Two servo motors lie in a robot's wrist housing, and their ends and plugs stick out of its left side. This part closes that side. In mm, x from the elbow along the forearm, y up from the forearm's axis:

- Opening: x 264 to 412, y 32.5 to 100, in a flat milled face
- Threads in that face: M4, 10 deep, at (257.5, 66), (419.5, 44), (419.5, 88)
- Clear of walls within x 252.5 to 436 and y 26.5 to 122
- Motor sockets stand up to 21.5 above the face, and cables bend over them
- A gasket 0.8 thick when squeezed lies between
- Knocks from fixtures, spatter, IP54
- The torch hose may brush the lower edge
- 400 a year

Spatter and knocks rule out thin plastic here, so the cover is a sand casting in A356 with 4.5 mm walls. Only the joint face and the screw holes are machined.

It is 171 by 78.5 mm at the joint, which leaves at least 5 mm of land round the opening for the gasket. It is 32 mm high. With the gasket, 28 mm remain inside, some 7 mm above the tallest socket for the cables to turn.

The sides have 3° of draft, so the pattern draws easily. The outer edge is rounded to 10 mm, so the torch hose slides over it and does not catch.

Three screws are enough for so short a rim. Their bosses join the wall and are counterbored down to 17 mm above the joint. M4 × 25 screws then reach about 7 mm into the housing, and their heads lie well below the cover's top. At the ends they do show: the draft leaves 3.5 mm from each screw's axis to the outside at the head's seat, so the 8 mm counterbores break through the end walls in slots some 4 mm wide there and wider above, and the heads lie about flush with these walls. The bosses still close the inside off. The slots' sharp edges must be deburred.

The model, in CadQuery:

```python
"""Motor cover. x as in the brief; y points down from the forearm's axis; z = 0 on the joint face, and z points away from the housing."""

import cadquery as cq

SHELL = 4.5
CLEAR = {3: 3.4, 4: 4.5, 5: 5.5, 6: 6.6, 8: 9, 10: 11}
SINK = {3: 6, 4: 8, 5: 10, 6: 11, 8: 15, 10: 18}

BOX_FRONT = 424
ROOF = 27
X0, X1, Y0, Y1, CORNER = 253, BOX_FRONT, -106, -(ROOF + 0.5), 13
MOTOR_COVER_HEIGHT, MOTOR_COVER_GRIP = 32, 17
MOTOR_COVER_SCREWS = [(257.5, -66), (419.5, -44), (419.5, -88)]
SCREW = 4
COVER_DRAFT = 3
EDGE = 10
CENTRE = ((X0 + X1) / 2, (Y0 + Y1) / 2)


def slab(inset, z0, z1, edge):
    """The cover's outline drawn from z0, where it is widest, to z1, where its edge is rounded."""
    outline = (
        cq.Sketch()
        .rect(X1 - X0 - 2 * inset, Y1 - Y0 - 2 * inset)
        .vertices()
        .fillet(CORNER - inset)
    )
    return (
        cq.Workplane("XY", origin=(*CENTRE, z0))
        .placeSketch(outline)
        .extrude(z1 - z0, taper=COVER_DRAFT)
        .faces(">Z")
        .edges()
        .fillet(edge)
    )


form = slab(0, -2, MOTOR_COVER_HEIGHT, EDGE)

# The room inside the cover, less its screw bosses
bosses = (
    cq.Workplane("XY", origin=(0, 0, -4))
    .pushPoints(MOTOR_COVER_SCREWS)
    .circle(SCREW + 2.5)
    .extrude(MOTOR_COVER_HEIGHT + 4, taper=-2)
)
core = slab(SHELL, -3, MOTOR_COVER_HEIGHT - SHELL, EDGE - SHELL).cut(bosses)

# The joint face
joint = (
    cq.Workplane("XY", origin=(*CENTRE, 0))
    .rect(X1 - X0 + 16, Y1 - Y0 + 16)
    .extrude(-10)
)
cover = form.cut(core).cut(joint)

# Screw holes, with seats for the heads
result = (
    cover.copyWorkplane(cq.Workplane("XY", origin=(0, 0, MOTOR_COVER_HEIGHT)))
    .pushPoints(MOTOR_COVER_SCREWS)
    .cboreHole(CLEAR[SCREW], SINK[SCREW], MOTOR_COVER_HEIGHT - MOTOR_COVER_GRIP)
)
```
